Inside the dry chassis of a garden robot, a battery pack must stay put when the machine is dropped on its wheels or turned over.

Datum: centre of the pack's top face, z up.

- Pack: 72 mm along x, 96 mm along y, 0.3 kg, held sideways by other parts.
- Foam pad, 20 x 80 mm with its length along y: lies between pack and this part, and must be squeezed to 2 mm.
- Two screw posts at y = ±58, tops at z = 2, for 3.5 mm tapping screws.
- A circuit board lies above, its underside at z = 16; keep 3 mm clear of it.
- Load: 60 N upward, spread over the pad (0.3 kg at 20 g).
- A dealer removes it to change the pack.
- 20,000 a year.

This is a beam on two posts 116 mm apart, loaded over its middle 80 mm. The largest moment is 60 x (116/4 − 80/8) = 1,140 N mm.

A shallow tray resists that with little plastic: a 2.5 mm floor, 26 mm wide, with a 2 mm rim standing another 2.5 mm. The stress at the rim's top is about 42 MPa, which glass-filled polyamide carries.

The underside is flat from post to post, so it lands on both at z = 2 and leaves the pad its 2 mm. The width gives the 20 mm pad 3 mm to spare on each side. The part ends at z = 7, and the screw heads stand on the tray's floor and end at about z = 7.4, well below the board. It has no undercut and drops straight out of a two-part mould.

CAD program (CadQuery, mm):

```python
"""Battery clamp. Its underside is at z = 0 here, which is z = 2 from the pack's top face."""

import math
import cadquery as cq

DRAFT = math.tan(math.radians(0.6))
THREADS = {2.9: (6.2, 2.45, 3.3, 5.5, 2.4), 3.5: (7.4, 2.95, 3.9, 6.6, 2.9), 4.2: (9, 3.55, 4.6, 8, 3.5)}
LUG = 2.5  # thickness of a lug under a screw's head
CLAMP_SCREW_Y = 58


def oblong(length, width, r):
    return cq.Sketch().rect(length, width).vertices().fillet(r)


taper = math.degrees(math.atan(2 * DRAFT))
length, width = 26, 2 * CLAMP_SCREW_Y + 12

clamp = cq.Workplane("XY").placeSketch(oblong(length, width, 5)).extrude(LUG + 2.5, taper=taper)
pocket = (
    cq.Workplane("XY", origin=(0, 0, LUG + 3))
    .placeSketch(oblong(length - 4, width - 4, 3))
    .extrude(-3, taper=taper)
)
holes = (
    cq.Workplane("XY")
    .rarray(1, 2 * CLAMP_SCREW_Y, 1, 2)
    .circle(THREADS[3.5][2] / 2)
    .extrude(LUG + 1)
)

result = clamp.cut(pocket).cut(holes)
```
